- Clamps one leg of a forked arm onto a square shaft end. Each clamp has two, so 2,000 a year.
- Datum: the shaft's axis.
- The shaft end is 8.98 mm square with 1.1 mm corner radii. The cap holds the half below the axis, the leg the half above.
- The leg is 8.4 mm thick and its joint face lies 0.1 mm above the axis.
- Two M5 screws come through the leg, 9 mm either side of the axis, and end 8 mm below it.
- Each leg passes on up to 37.5 Nm, in both directions and without play.
- Users take the arm off to fit their own.
- Weld spatter and workshop air.

Play at the square would grow with every stroke, so the cap must pull the shaft tight before it touches the leg. Its joint face lies 0.1 mm below the axis. That leaves a 0.2 mm gap, and all the screw force goes into the square.

Two M5 screws at some 6.5 kN each press the square's flats with 13 kN. Acting 3.4 mm from the axis, that resists about 44 Nm before the square tips, against 37.5 Nm. Beyond that the seat's side walls help, with 0.04 mm of play.

The threads are cut in the cap and get nearly 8 mm of engagement. With 2 mm between thread and seat, that wants strong steel: 42CrMo4, milled from flat bar and blackened.

It is as thick as the leg, 28 mm wide and 12 mm deep, with 7.5 mm under the square. There the screws bend it to 6,500 x 5.6 / 79 = 460 MPa. Bought quenched and tempered, flat bar this thick is only sure to stand 750 MPa. A cap 10 mm deep would have 5.5 mm under the square and see 6,500 x 5.6 / 42.5 = 860 MPa, so it would be overloaded by 15% and could stay bent. The screws' torque is still to be tested.

CAD program (FreeCAD, mm):

```python
"""Arm cap."""

import FreeCAD as App
import Part
from FreeCAD import Vector
from math import radians, tan

SQUARE = 8.98
ARM_HEEL = -14
LEG_T = 8.4
SEAT_W, SEAT_R, CAP_GAP = 9.02, 1, 0.2
CAP_M = 5
CAP_SCREW_X = 9
CAP_H = 12                      # leaves 7.5 under the square, where the screws bend the cap
CAP_STRAIGHT = 5.5
CAP_SLOPE = 30


def seat():
    block = Part.makeBox(SEAT_W, SQUARE, 2 * LEG_T, Vector(-SEAT_W / 2, -SQUARE / 2, -LEG_T))
    return block.makeFillet(SEAT_R, [e for e in block.Edges if e.BoundBox.ZLength > LEG_T])


foot = -ARM_HEEL - (CAP_H - CAP_STRAIGHT) * tan(radians(CAP_SLOPE))
right = [(foot, -CAP_H), (-ARM_HEEL, -CAP_STRAIGHT), (-ARM_HEEL, -CAP_GAP / 2)]
corners = right + [(-x, y) for x, y in reversed(right)]
points = [Vector(x, y, -LEG_T / 2) for x, y in corners]
cap = Part.Face(Part.makePolygon(points + points[:1])).extrude(Vector(0, 0, LEG_T))
cap = cap.cut(seat())
for x in (CAP_SCREW_X, -CAP_SCREW_X):
    cap = cap.cut(Part.makeCylinder(CAP_M / 2, CAP_H + 1, Vector(x, 0, 0), Vector(0, -1, 0)))

result = cap
Part.show(result)
```
